Hold the front of a 0.41 kg planetary gearmotor under the roof of a sealed, dry plastic housing. Measure from the motor's axis and front face. The face has a centring boss, 22 mm across and 2.5 mm high, and four M3 holes, 7 mm deep, on a 28 mm circle at 45 degrees. The housing offers two hanging bosses, 8 mm across, which end 16.5 mm above the axis, 12 mm to either side and 15 mm ahead of the face. Each takes a thread-forming screw 3.5 x 13 from below. A coupling of 17.5 mm diameter turns from 5 mm ahead of the face onward, and the housing's wall begins 27 mm ahead. The motor's tail rests in a saddle of its own. Peak torque is 2.2 N m in either direction. Yearly need: 30,000.

The motor's face stands upright and the bosses hang from above, so the bracket is an angle: a 3 mm face plate and a foot that reaches 21 mm forward over the coupling. It is moulded in PBT with 30% glass, for stiffness when the motor warms up.

Peak torque tries to roll the motor about its axis. With the bosses 24 mm apart, that pulls one screw with 2.2 / 0.024 = 92 N. Two side webs, 2.4 mm thick, tie plate and foot together so that the corner doesn't flex. They stand 16.6 mm from the axis, well clear of the coupling.

Position matters as much as strength, because the shaft must meet the coupling. The plate has a 22.2 mm hole for the motor's boss. The foot has two recesses of 8.2 mm, 1.0 mm deep, that fit over the housing's bosses. So the screws only clamp, and 3.0 mm of foot remains under each boss.

CAD program (CadQuery, mm):

```python
"""Gearmotor bracket, drawn where it sits in the robot: the motor's axis runs along y at x = -89, z = 55 (DRIVE),
its front face lies on y = 40 and looks toward +y, and z is up."""

import math
import cadquery as cq

DRAFT = 0.7  # degrees, on every moulded wall that has no other
SCREW_HOLE = 3.9
BOSS = 8
REAR, FRONT = (-121, 56), (131, 48)
RAKE = math.degrees(math.atan2(REAR[1] - FRONT[1], FRONT[0] - REAR[0]))
MODULE = 2
PINION_TEETH = 12
RING_TEETH = 44
CENTRES = MODULE * (RING_TEETH - PINION_TEETH) / 2
GEARMOTOR_Y = 40
BRACKET_Z = 71.5
BRACKET_SCREW = (12, 55)


def polar(r, degrees, centre=(0, 0)):
    return centre[0] + r * math.cos(math.radians(degrees)), centre[1] + r * math.sin(math.radians(degrees))


DRIVE = polar(CENTRES, -RAKE, REAR)

x, z = DRIVE
top = BRACKET_Z + 1.2

# motor plate
plate = (
    cq.Workplane("XZ", origin=(x, GEARMOTOR_Y, 0))
    .polyline([(-19, z - 17), (19, z - 17), (19, top), (-19, top)])
    .close()
    .extrude(-3)
    .edges("|Y and <Z")
    .fillet(6)
    .faces("<Y")
    .workplane(origin=(x, GEARMOTOR_Y, z))
    .hole(22.2)
    .polarArray(14, 45, 360, 4)
    .hole(3.3)
)

# top flange
flange = (
    cq.Workplane("ZX", origin=(x, GEARMOTOR_Y, BRACKET_Z - 1))
    .rect(4.4, 38)
    .extrude(61 - GEARMOTOR_Y, taper=DRAFT)
)

# side webs
web_walls = (
    cq.Workplane("ZX", origin=(x, GEARMOTOR_Y, 55))
    .pushPoints([(0, 17.8), (0, -17.8)])
    .rect(50, 2.4)
    .extrude(61 - GEARMOTOR_Y, taper=DRAFT)
)
webs = (
    cq.Workplane("YZ", origin=(x - 20, 0, 0))
    .polyline([(GEARMOTOR_Y, z - 8), (GEARMOTOR_Y + 3, z - 8), (61, BRACKET_Z - 2), (GEARMOTOR_Y, BRACKET_Z - 2)])
    .close()
    .extrude(40)
    .intersect(web_walls)
)

bracket = plate.union(flange).union(webs)

# the housing's bosses pilot it
result = (
    bracket.copyWorkplane(cq.Workplane("XY", origin=(x, BRACKET_SCREW[1], BRACKET_Z + 2)))
    .pushPoints([(BRACKET_SCREW[0], 0), (-BRACKET_SCREW[0], 0)])
    .cboreHole(SCREW_HOLE, BOSS + 0.2, 2)
)
```
